- Drives the output wheel of a servo, so it carries the highest tooth load in the train.
- Datum: the 3 mm collar on which it stands, on a fixed 2 mm h6 pin. It turns freely on the pin.
- Output wheel: 43 teeth, module 0.4, shift −0.5, axis 11 mm away, teeth from 0 to 4.3 mm.
- Wheel that drives it: underside at 4.8 mm, 2.4 mm thick, bore 4 mm. The two must turn as one and carry 0.73 N·m.
- Fixed thrust face above at 7.4 mm; 0.2 mm of float wanted.
- Another gear's hub, 9 mm across, turns 9 mm away on the other side.
- Output torque at stall: 2.45 N·m. Free speed about 237 rpm, in grease.
- 30,000 a year.

The 11 mm centre distance leaves 12 teeth for this pinion. They carry 2.45 / 0.0086 = 285 N, or 285 / (4.3 × 0.4) = 166 N/mm² before tooth form, so it is hobbed in 16MnCr5 and case-hardened.

- A profile shift of +0.5 thickens the roots, well past the 0.29 that avoids undercut. The tips are topped to 0.85 modules, which leaves them a land of 0.2 mm.
- The root circle is 4.2 mm, which leaves 1.1 mm of steel round the 2.03 mm bore.
- The teeth are 4.8 mm long. They cover the output wheel's whole face and hold the driving wheel 0.5 mm above it.
- The seat is 4.03 mm across and 2.4 mm long, pressed into the 4 mm bore. It is just smaller than the root circle, so the teeth form the shoulder for the wheel.

The part in build123d (millimetres):

```python
"""Third pinion, drawn upside down: z = 0 is the shoulder under the driving wheel, and the end that stands on the collar is at z = 4.8."""

import math
from collections import namedtuple
from build123d import *

UP = (Align.CENTER, Align.CENTER, Align.MIN)
Gear = namedtuple("Gear", "module teeth shift face addendum backlash")
PRESSURE_ANGLE, TOPPED = 20, 0.85
SLOW_BACKLASH = 0.04
THIRD_WHEEL = Gear(0.4, 35, -0.4, 2.4, 1, SLOW_BACKLASH)
THIRD_PINION = Gear(0.4, 12, 0.5, 4.8, TOPPED, 0)
THIRD_PRESS = 0.03
GEAR_BREAK = 0.1
THIRD_SEAT = 4
COLLAR_D = 3
PIN_BORE = 2.03  # reamed, to run freely on the 2 mm h6 pin


def tip_d(gear):
    return gear.module * (gear.teeth + 2 * gear.addendum + 2 * gear.shift)


def root_d(gear):
    return gear.module * (gear.teeth - 2.5 + 2 * gear.shift)


def level(z):
    return Plane.XY.offset(z)


def toothed(gear, z=0):
    """Outline of an involute gear with a tooth on +x."""
    pressure = math.radians(PRESSURE_ANGLE)
    pitch_r, root_r, tip_r = gear.module * gear.teeth / 2, root_d(gear) / 2, tip_d(gear) / 2
    base_r = pitch_r * math.cos(pressure)
    thick = gear.module * (math.pi / 2 + 2 * gear.shift * math.tan(pressure)) - gear.backlash

    def half_angle(r):
        roll = math.acos(min(base_r / r, 1))
        return thick / (2 * pitch_r) + math.tan(pressure) - pressure - math.tan(roll) + roll

    def at(r, angle):
        return r * math.cos(angle), r * math.sin(angle)

    radii = [root_r + (tip_r - root_r) * k / 5 for k in range(6)]
    step = 2 * math.pi / gear.teeth
    with BuildSketch(level(z)) as outline:
        with BuildLine():
            for k in range(gear.teeth):
                rising = [at(r, k * step - half_angle(r)) for r in radii]
                falling = [at(r, k * step + half_angle(r)) for r in reversed(radii)]
                Spline(rising)
                ThreePointArc(rising[-1], at(tip_r, k * step), falling[0])
                Spline(falling)
                ThreePointArc(falling[-1], at(root_r, (k + 0.5) * step), at(root_r, (k + 1) * step - half_angle(root_r)))
        make_face()
    return outline.sketch


gear = THIRD_PINION
seat = THIRD_SEAT
seat_l = THIRD_WHEEL.face
press = THIRD_PRESS
collar_l = 0

with BuildPart() as blank:
    with Locations((0, 0, -seat_l)):
        Cylinder((seat + press) / 2, seat_l, align=UP)
    chamfer(blank.edges().group_by(Axis.Z)[0], GEAR_BREAK)
    extrude(toothed(gear), gear.face)
    if collar_l:
        with Locations((0, 0, gear.face)):
            Cylinder(COLLAR_D / 2, collar_l, align=UP)
    Hole(PIN_BORE / 2)

result = blank.part
```
